In each of a wire stripper's two feed units this gear takes the drive from the lower roller's 10 mm shaft to an equal gear above it, at a ratio of 1:1 on fixed centres of 27 mm. Measured forward from the face of the shaft's rear bearing, against whose inner ring it locates, the bearing's 19 mm seat extends to 5 mm, the mating teeth lie from 7 to 15 mm, the shaft has a flat at 19 mm, 4.5 mm from its axis, and from 16 to 25 mm a floating coupling disc comes within 10.5 mm of that axis. It reverses constantly at up to 10 turns a second, greased, in a dry workshop, and in a snag may carry 80 N at the 12 mm roller radius; output is 1,000 gears a year.

Equal gears on 27 mm centres give 27 teeth of module 1. If the upper roller takes the whole snag, the torque is 80 × 0.012 = 0.96 N·m and the tooth force 0.96 / 0.0135 = 71 N. On teeth 8 mm wide that is 71 / (8 × 1 × 0.35) = 25 N/mm², so strength is ample and wear decides. I take 42CrMo4 and nitride it.

Reversals would show any play in the feed, so backlash is kept to 0.1 mm. Blank and bore are turned and reamed in one chucking before hobbing, which keeps the teeth true to the shaft.

In front, a 19 mm hub takes an M4 set screw on the shaft's flat. Its radius of 9.5 mm leaves 1 mm to the coupling disc, and the 5 mm screw ends flush. Behind, a 12.5 mm collar reaches into the bearing's seat and touches only the inner ring, which places the teeth opposite their mates.

The model, in build123d:

```python
"""Roller pinion. Its boss bears on the inner ring of the rear bearing, whose face is at z = 78.
Forward is towards lower z, and places named Y are measured along z."""

from math import acos, cos, degrees, pi, radians, sin, tan
from build123d import *

UP = (0, 0, 1)
BEARINGS = {"688": (8, 16, 5), "694": (4, 11, 4), "F6800": (10, 19, 5), "6901": (12, 24, 6)}
BEARING_FLANGE_T = 1
LEAD_IN = 0.3
CHAMFER = 0.5
CENTRE_D = 3
ROOT_R = 0.5
SHAFT_D = 10
SHAFT_COLLAR_D = 12.5
GEAR_MODULE, GEAR_TEETH, GEAR_W, GEAR_Y, BACKLASH = 1, 27, 8, 63, 0.05
PINION_HUB_D, PINION_HUB_L = 19, 8
COUPLING_D = 24
BRACKET_FRONT = 73
BRACKET_BACK = 82
BRACKET_FLANGES = (BRACKET_FRONT - BEARING_FLANGE_T, BRACKET_BACK + BEARING_FLANGE_T)
PINION_Y, PINION_SCREW_Y, PINION_END = GEAR_Y - PINION_HUB_L, GEAR_Y - PINION_HUB_L / 2, BRACKET_FLANGES[1] - BEARINGS["F6800"][2]
ON = (Align.CENTER, Align.CENTER, Align.MIN)
UNDER = (Align.CENTER, Align.CENTER, Align.MAX)


def beside(x):
    """The plane of y and z at this x; it faces right."""
    return Plane.YZ.offset(x)


def level(z):
    return Plane.XY.offset(z)


def polar(radius, angle):
    return radius * cos(radians(angle)), radius * sin(radians(angle))


def outline(*corners):
    """A face through the corners (u, v) or (u, v, radius)."""
    points = [c[:2] for c in corners]
    if sum(a[0] * b[1] - a[1] * b[0] for a, b in zip(points, points[1:] + points[:1])) < 0:
        points.reverse()
    with BuildSketch(mode=Mode.PRIVATE) as sketch:
        Polygon(*points, align=None)
        for u, v, radius in (c for c in corners if len(c) == 3 and c[2]):
            fillet(sketch.vertices().sort_by_distance((u, v, 0))[0], radius)
    return sketch.sketch


def half_section(*corners):
    """What a turned piece is revolved from: corners (diameter, z) or (diameter, z, radius)."""
    return Plane.XZ * outline(*[(c[0] / 2, *c[1:]) for c in corners])


def drill(plane, points, d, depth):
    """Holes into the face that the plane lies on; a negative depth, into a face that looks the other way."""
    with Locations(*[plane.location * Pos(*p) for p in points]):
        Cylinder(d / 2, abs(depth), align=UNDER if depth > 0 else ON, mode=Mode.SUBTRACT)


def lead_in(plane, points, d, way=1):
    """Chamfers the mouths of holes; way is -1 in a face that looks the other way."""
    with Locations(*[plane.location * Pos(*p) * Rot(180 * (way < 0), 0, 0) for p in points]):
        Cone(d / 2 - LEAD_IN, d / 2 + LEAD_IN, 2 * LEAD_IN, align=UNDER, mode=Mode.SUBTRACT)


def bore(plane, points, d, length):
    """Reamed or bored through, with a lead-in at each end."""
    drill(plane, points, d, length)
    lead_in(plane, points, d)
    lead_in(plane.offset(-length), points, d, -1)


def shaft_end(d, z, way, centre=False):
    """Corners of a chamfered end, in rising z; way is 1 at the upper end, and a centre hole has 60 degrees."""
    middle = [(CENTRE_D, z), (0, z - way * CENTRE_D / 2 / tan(radians(30)))] if centre else [(0, z)]
    return [(d, z - way * CHAMFER), (d - 2 * CHAMFER, z), *middle][::way]


def gear_outline(teeth):
    """Involute spur teeth of 20 degrees, the first on +x."""
    pitch_r = GEAR_MODULE * teeth / 2
    base_r, tip_r, root_r = pitch_r * cos(radians(20)), pitch_r + GEAR_MODULE, pitch_r - 1.25 * GEAR_MODULE

    def half_tooth(r):
        roll = acos(min(base_r / r, 1))
        return degrees((pi * GEAR_MODULE / 2 - BACKLASH) / (2 * pitch_r) + tan(radians(20)) - radians(20) - tan(roll) + roll)

    radii = [root_r + (tip_r - root_r) * k / 4 for k in range(5)]
    with BuildSketch(mode=Mode.PRIVATE) as sketch:
        with BuildLine():
            for k in range(teeth):
                middle, following = 360 * k / teeth, 360 * (k + 1) / teeth
                rising = [polar(r, middle - half_tooth(r)) for r in radii]
                falling = [polar(r, middle + half_tooth(r)) for r in reversed(radii)]
                Spline(*rising)
                ThreePointArc(rising[-1], polar(tip_r, middle), falling[0])
                Spline(*falling)
                ThreePointArc(falling[-1], polar(root_r, (middle + following) / 2), polar(root_r, following - half_tooth(root_r)))
        make_face()
    return sketch.sketch


def gear_web():
    """Corners of the disc under the teeth, and of the collar behind it."""
    back = GEAR_Y + GEAR_W
    return [(COUPLING_D, GEAR_Y), (COUPLING_D, back), (SHAFT_COLLAR_D, back, ROOT_R)]


with BuildPart() as part:
    revolve(half_section(*shaft_end(PINION_HUB_D, PINION_Y, -1), (PINION_HUB_D, GEAR_Y, ROOT_R), *gear_web(),
                         (SHAFT_COLLAR_D, PINION_END), (0, PINION_END)))
    extrude(level(GEAR_Y) * gear_outline(GEAR_TEETH), GEAR_W, dir=UP)
    bore(level(PINION_END), [(0, 0)], SHAFT_D, PINION_END - PINION_Y)
    drill(beside(0), [(0, PINION_SCREW_Y)], 4, -PINION_HUB_D)

result = part.part
```
